When a linear guide block is taken off its rail, the two upper rows of balls would drop out of their raceways. This part stops them, and keeps chips from two open screw holes off the rail. Datum: rail centreline, bed, mid-length of the block.

- Balls 2.381 mm, centres at ±16.6 mm, height 9.5 mm; they must roll freely.
- The raceway's lower edge is at ±16.6 mm, height 8.23 mm.
- Steel channel: walls at ±16.6 mm, ceiling at 11 mm, length 35 mm. Rail top at 9.3 mm.
- Each end cap offers a slot 8.2 mm wide, from 10.2 to 11 mm high and 1.95 mm deep.
- Holes of 4 mm in the ceiling at 0 across, ±13 mm along.
- It carries only the balls' weight and handling knocks.
- Grease, coolant mist, 0 to 60 °C; 20,000 a year.

Little load and a shaped edge suit a moulding, here in POM. It is a flat frame 31 mm wide and 1.3 mm thick, which sits 0.1 mm under the ceiling and 0.3 mm over the rail.

Its long edges are hollowed 0.25 mm clear of the balls. Their lower corners stand 2.0 mm from the raceway's edge, so a 2.381 mm ball cannot pass.

POM grows a little with moisture and heat, so the frame is 34.5 mm long in the 35 mm channel. The coolant mist rules out PA6: soaked, it grows about 2%, which is 0.7 mm in length where 0.5 mm is free, and 0.3 mm at each long edge where the balls have 0.25 mm. The frame would jam between the caps and rub on the balls. POM grows less than 0.3 mm in length from moisture and heat together, and less than 0.15 mm at each long edge. Tabs 8 mm wide and 0.6 mm thick reach 1.25 mm into the caps. The 0.7 mm left beyond each tab takes the gate's stub, since the gate is on a tab's end, away from the balls.

An 8 mm spine covers both screw holes. Four windows beside it save material, with 3 mm bars around them. The flat top is the parting face.

The part in CadQuery (millimetres):

```python
"""Upper retainer. A frame over the rail, whose hollow edges keep both upper rows in the body. Its spine covers the middle table holes."""

import cadquery as cq

RIDGE_Z = 7.8
EDGE = 0.3
BALL_D = 2.381
BALL_X, ROW_RISE = 16.6, 1.7
BODY_L = 35
CHANNEL_Z = 11
ROOT_R = 0.5
PLAY = 0.1
SWELL_GAP = 0.25  # room for the long POM retainer to grow with moisture and heat
RETAINER_W, RETAINER_T, RETAINER_RIM = 31, 1.3, 3
TAB_W, TAB_T, TAB_L = 8, 0.6, 1.5


def symmetric(*half):
    return [*half, *[(-x, z) for x, z in reversed(half)]]


length, top = BODY_L - 2 * SWELL_GAP, CHANNEL_Z - PLAY
window = (RETAINER_W - TAB_W) / 2 - RETAINER_RIM

tabs = (
    cq.Workplane("XY")
    .workplane(offset=top)
    .rect(TAB_W, length + 2 * TAB_L)
    .extrude(-TAB_T)
    .edges("|Z")
    .fillet(ROOT_R)
    .faces("<Z")
    .edges()
    .chamfer(EDGE)
)
windows = (
    cq.Workplane("XY")
    .workplane(offset=top)
    .rarray(TAB_W + window, (length - RETAINER_RIM) / 2, 2, 2)
    .rect(window, (length - 3 * RETAINER_RIM) / 2)
    .extrude(-RETAINER_T)
    .edges("|Z")
    .fillet(RETAINER_RIM)
)
ball_rows = (
    cq.Workplane("XZ")
    .pushPoints(symmetric((BALL_X, RIDGE_Z + ROW_RISE)))
    .circle(BALL_D / 2 + SWELL_GAP)
    .extrude(BODY_L / 2, both=True)
)

result = (
    cq.Workplane("XY")
    .workplane(offset=top)
    .rect(RETAINER_W, length)
    .extrude(-RETAINER_T)
    .cut(windows)
    .union(tabs)
    .cut(ball_rows)
)
```
